We need the plate that joins a glass lifter's square centre frame to its turning hub. All positions are from the plate's centre.

- Frame: four 50 mm square tubes, their inner faces 120 mm out. The plate is welded to them.
- Arms: four tubes, 50 mm wide, come in on the diagonals. Their end faces stand 140 mm out.
- Hub: a 120 mm body passes up through the plate. Its 170 mm flange lies underneath, with eight M8 threads on a 148 mm circle, the first 22.5° from a frame side. An index plate on top shares the screws.

With the pane flat, 8.9 kN presses the plate down on the flange. With the pane upright, its 7.85 kN acts 83 mm from the plate's middle, which bends the plate with 650 N m. It works outdoors. We build 200 a year.

The plate fills the frame's opening, so it is 240 mm square and can be welded straight to the tubes. A full corner would reach 170 mm out and run into the arms, which end at 140. I cut the corners at 132 mm, which leaves 8 mm there and a 133 mm edge to weld on each side.

The upright pane decides the thickness. Its 650 N m puts 2.7 kN on each of two opposite edges, 35 mm beyond the flange. In 10 mm plate that is 95 N m over 2,217 mm³, or 43 MPa. S355 carries it easily.

The outline and the 120.3 mm bore are laser-cut. The bore centres the hub's body with 0.15 mm all round. The eight 9 mm screw holes are drilled in a jig, so that they line up with the hub and the index plate.

The part in CadQuery (millimetres):

```python
"""Hub plate."""

import cadquery as cq

PLATE = 10  # structural plate
CLEAR = {3: 3.4, 4: 4.5, 5: 5.5, 6: 6.6, 8: 9}  # clearance holes, ISO 273
ARM = 50
FRAME = 170  # half the centre frame's width
HUB_PLATE_CORNER = 132
HUB_HOLE = 120.3
HUB_SCREW_R = 74
HUB_SCREWS = 8

corners = (
    cq.Workplane("XY")
    .rect(2 * HUB_PLATE_CORNER, 2 * HUB_PLATE_CORNER)
    .extrude(PLATE)
    .rotate((0, 0, 0), (0, 0, 1), 45)
)

plate = (
    cq.Workplane("XY")
    .rect(2 * (FRAME - ARM), 2 * (FRAME - ARM))
    .extrude(PLATE)
    .intersect(corners)
    .faces(">Z")
    .workplane(origin=(0, 0, PLATE))
    .hole(HUB_HOLE)
    .faces(">Z")
    .workplane(origin=(0, 0, PLATE))
    .polarArray(HUB_SCREW_R, 180 / HUB_SCREWS, 360, HUB_SCREWS)
    .hole(CLEAR[8])
)

result = plate
```
